- Shuts the belt pocket on the side of a robot's wrist against milling dust.
- Datum: bend axis at X = 0, on the fork's sealing face; heights go outward.
- Pocket: 43 either side of the line from X = -225 to 0, with round ends. The sealing face round it is 14 wide.
- Gasket in between: 0.8 when squeezed.
- Inside: shaft ends up to 19 high, on the centres X = -225 and 0. The head of the belt tensioner's screw is as high, at X = -112 and 13 off the centre line. A tensioned belt stands up to 36.3 from the centre line, at heights of 4 to 14.
- It sticks out at the side and will be knocked against work and clamps.
- Comes off to tension or change belts.
- Weight sits far out on the arm, so keep it low.
- 1,200 a year.

A knock must not push the cover into a running belt. That rules out thin sheet, and I cast a dish in A356 with walls of 4 to 5 mm. Sand casting suits 1,200 a year, and the shape draws easily.

The inside floor stands 21 above the fork's face, which clears the shaft ends and the tensioner's screw by 2. The hollow narrows only from 41 to 37 off the centre line, and is still 38.4 off it at the belt's outer edge. That leaves a fully tensioned belt 2.1. A hollow that narrowed to 35 would leave it only 0.8. A sand-cast wall can lie that far out, and the screw holes let the cover shift by another 0.25, so the belt might rub. The top of the dish is 41 off the centre line, which keeps the walls over 4 thick.

The rim covers the whole 14 mm seat, and is 7 thick so that it presses evenly on the rubber between screws. Eight M5 screws hold it, each on a spot face 2 deep, because the cast rim is rough. Apart from the holes, only the sealing face and the screw seats are machined; then the cover is painted.

The model, in FreeCAD:

```python
"""Belt cover. The bend axis is the Y axis; the fork's sealing face lies at Y = -125, and heights go toward -Y."""

import FreeCAD as App
import Part
from FreeCAD import Vector
from math import radians, sqrt, tan

CLEAR = {3: 3.4, 4: 4.5, 5: 5.5, 6: 6.6, 8: 9, 10: 11, 12: 13.5, 16: 17.5}


def mirrored(half):
    """An outline from its half above the first axis."""
    return half + [(p[0], -p[1], *p[2:]) for p in reversed(half) if p[1]]


A5_CROSS_X = -225
POCKET_R = 43
POCKET_RIM = 14
COVER_Y = -125
COVER_TOP = -151
COVER_WALL = 5
COVER_SPOT_FACE = (10, 2)  # under each of the belt cover's screws


def stadium(x0, x1, r, y):
    """A wire square to the Y axis, with each round end in two quarter arcs."""
    c = r * sqrt(0.5)
    return Part.Wire([
        Part.LineSegment(Vector(x0, y, -r), Vector(x1, y, -r)).toShape(),
        Part.Arc(Vector(x1, y, -r), Vector(x1 + c, y, -c), Vector(x1 + r, y, 0)).toShape(),
        Part.Arc(Vector(x1 + r, y, 0), Vector(x1 + c, y, c), Vector(x1, y, r)).toShape(),
        Part.LineSegment(Vector(x1, y, r), Vector(x0, y, r)).toShape(),
        Part.Arc(Vector(x0, y, r), Vector(x0 - c, y, c), Vector(x0 - r, y, 0)).toShape(),
        Part.Arc(Vector(x0 - r, y, 0), Vector(x0 - c, y, -c), Vector(x0, y, -r)).toShape(),
    ])


COVER_SCREWS = mirrored([(x, POCKET_R + POCKET_RIM / 2) for x in (A5_CROSS_X, A5_CROSS_X / 2, 0)]) + [(A5_CROSS_X - POCKET_R - POCKET_RIM / 2, 0), (POCKET_R + POCKET_RIM / 2, 0)]
GASKET = 0.8
COVER_RIM = 7


def belt_cover_shapes():
    def dish(r, y):
        return stadium(A5_CROSS_X, 0, r, y)

    foot = COVER_Y - GASKET
    rim_top = foot - COVER_RIM
    rim_r = POCKET_R + POCKET_RIM
    draft = COVER_RIM * tan(radians(2))
    rim = Part.makeLoft([dish(rim_r, foot), dish(rim_r - draft, rim_top)], True, True)
    dome = Part.makeLoft([dish(POCKET_R + 1, rim_top), dish(POCKET_R - 2, COVER_TOP)], True, True)
    room = Part.makeLoft([dish(POCKET_R - 2, foot), dish(POCKET_R - 6, COVER_TOP + COVER_WALL)], True, True)  # clears a fully tensioned belt by 2
    return rim.fuse(dome), room


body, room = belt_cover_shapes()
cover = body.cut(room)

for x, z in COVER_SCREWS:
    top = Vector(x, COVER_Y - GASKET - COVER_RIM, z)
    inward = Vector(0, 1, 0)
    cover = cover.cut(Part.makeCylinder(COVER_SPOT_FACE[0] / 2, COVER_SPOT_FACE[1], top, inward))
    cover = cover.cut(Part.makeCylinder(CLEAR[5] / 2, COVER_RIM, top, inward))

result = cover
Part.show(result)
```
